An M5 screw clamps each corner of a power module to its heat sink. This part carries that force past the plastic housing and also ties the housing to the copper base.

- Datum: sink face, on the screw axis.
- Screw: 6 N m, so 6,000 N, held for the module's life; clearance hole 5.5 mm.
- Copper base: 0 to 3 mm high, with a 6.8 mm hole, countersunk to 8 mm at 90° on the sink side. Nothing may touch the sink.
- Plastic ear: moulded round the part from 3 to 6.3 mm; a housing wall stands 5.5 mm from the axis.
- The part may stray 0.2 mm sideways in moulding.
- The ear must not pull off the part.
- 800,000 a year.

At 800,000 a year a small ring with steps calls for cold heading, which also hardens the brass where the load passes. It is nickel plated.

The bore is 5.5 mm. A collar 9.6 mm across sits on the base and bears on 36 mm² round the 6.8 mm hole: 166 MPa at 6,000 N. Above it the waist is rolled in to 8 mm, where 26.5 mm² carries 226 MPa, and the ear's plastic fills it and locks. The 8.8 mm head ends at 6.5 mm, 0.2 mm proud of the ear, so the screw presses on brass alone.

Below, a 6.4 mm spigot leaves 0.2 mm a side for the moulding's scatter. Its tail is flared to 7.4 mm in the countersink and stops 0.3 mm above the sink. That stretches its outer edge by 16%, so the tail alone is annealed first.

The model, in build123d:

```python
"""Bush."""

from build123d import *

HOLE_D = 5.5
BASE_T = 3
FLANGE_D, BUSH_TOP = 8.8, 6.5
FLANGE_T, WAIST_D, COLLAR_D, COLLAR_T, SPIGOT_D, FLARE, FLARE_Z = 1, 8, 9.6, 1.2, 6.4, 0.5, 0.3
TAIL_Z = FLARE_Z - 2 * FLARE ** 2 / (HOLE_D + SPIGOT_D)  # the straight tail holds as much metal as the flare
flared = True

# The ear fills its waist; the collar takes the screw's load to the baseplate, under which the tail is flared
bore, spigot, waist, collar, flange = (d / 2 for d in (HOLE_D, SPIGOT_D, WAIST_D, COLLAR_D, FLANGE_D))
flare = [(bore, FLARE_Z + FLARE), (bore + FLARE, FLARE_Z), (spigot + FLARE, FLARE_Z), (spigot, FLARE_Z + FLARE)]
tail = flare if flared else [(bore, TAIL_Z), (spigot, TAIL_Z)]
with BuildPart() as bush:
    with BuildSketch(Plane.XZ):
        Polygon(*tail, (spigot, BASE_T), (collar, BASE_T), (collar, BASE_T + COLLAR_T), (waist, BASE_T + COLLAR_T),
                (waist, BUSH_TOP - FLANGE_T), (flange, BUSH_TOP - FLANGE_T), (flange, BUSH_TOP), (bore, BUSH_TOP), align=None)
    revolve(axis=Axis.Z)

result = bush.part
```
